A small stereo camera above the blades of a truss cutter looks straight ahead, along the tool's axis. This piece holds it on the cutter. Datum: the tool's axis, at its mounting face; z forward, x up.

- Nylon tool body: 30 wide, its edges rounded to 6.5, which leaves a flat top 17 wide at x = 17, ending at z = 50. It has two 2.3 mm screw holes on its middle line, at z = 26 and 42.
- A separate nose of the same height continues from z = 50 to 90, and must not be touched.
- Camera: 42 x 42 x 23 and 61 g, its back at z = 66, centred at x = 74. Two M3 threads, 6 deep, lie 5 to each side of the middle.
- Leaves and stalks may knock the camera with 50 N.
- Keep it slim, so that it does not catch the crop.
- Damp air; 100 a year.

The camera stands ahead of the body that carries it, so the post is an L: a foot along the body and an upright behind the camera. It is printed in PA12 powder, which needs no tool at this quantity.

The foot is 9 mm thick and starts at z = 20, so both screws have material round them. From z = 50 on its underside is 0.5 mm higher, and it passes over the nose without touching.

The upright is 7 mm thick and only 19 mm wide, less than half the camera's width. Its upper part hides behind the camera from the crop; the lowest 35 mm, between nose and camera, stand bare and can still catch a leaf. The four long edges are drawn square there, and must be rounded to 3 mm so that leaves slide off. A 50 N knock on the camera's top edge gives 3 N m where the upright meets its 10 mm sloped corner. That is 19 MPa, or 22 with the edges rounded, within nylon's strength.

Two 3.4 mm holes at x = 74 take the camera's screws from behind.

The part in FreeCAD (millimetres):

```python
"""Camera post."""

import FreeCAD as App
import Part
from FreeCAD import Vector

TOOL_H = 34
TOOL_BODY_L = 50
CAMERA_UP = 74
CAMERA_Z = 66
CAMERA_POST_W = 19
CAMERA_POST_T = 7
CAMERA_FOOT_SCREWS, CAMERA_FOOT_T = (26, 42), 9
CLEAR = {2: 2.4, 2.5: 2.9, 3: 3.4, 4: 4.5, 5: 5.5, 6: 6.6, 8: 9, 10: 11, 14: 15.5}

CAMERA_SCREWS = [(CAMERA_UP, -5), (CAMERA_UP, 5)]

top, back = TOOL_H / 2, CAMERA_Z - CAMERA_POST_T
profile = [
    (top, 20),
    (top + CAMERA_FOOT_T, 20),
    (top + CAMERA_FOOT_T, back - 10),
    (top + CAMERA_FOOT_T + 10, back),
    (CAMERA_UP + 12, back),
    (CAMERA_UP + 12, CAMERA_Z),
    (top + 0.5, CAMERA_Z),
    (top + 0.5, TOOL_BODY_L),
    (top, TOOL_BODY_L),
]
points = [Vector(x, -CAMERA_POST_W / 2, z) for x, z in profile]
post = Part.Face(Part.makePolygon(points + points[:1])).extrude(Vector(0, CAMERA_POST_W, 0))

bores = [
    Part.makeCylinder(CLEAR[3] / 2, CAMERA_FOOT_T, Vector(top, 0, z), Vector(1, 0, 0))
    for z in CAMERA_FOOT_SCREWS
]
bores += [
    Part.makeCylinder(CLEAR[3] / 2, CAMERA_POST_T, Vector(x, y, back))
    for x, y in CAMERA_SCREWS
]
post = post.cut(bores)

result = post
Part.show(result)
```
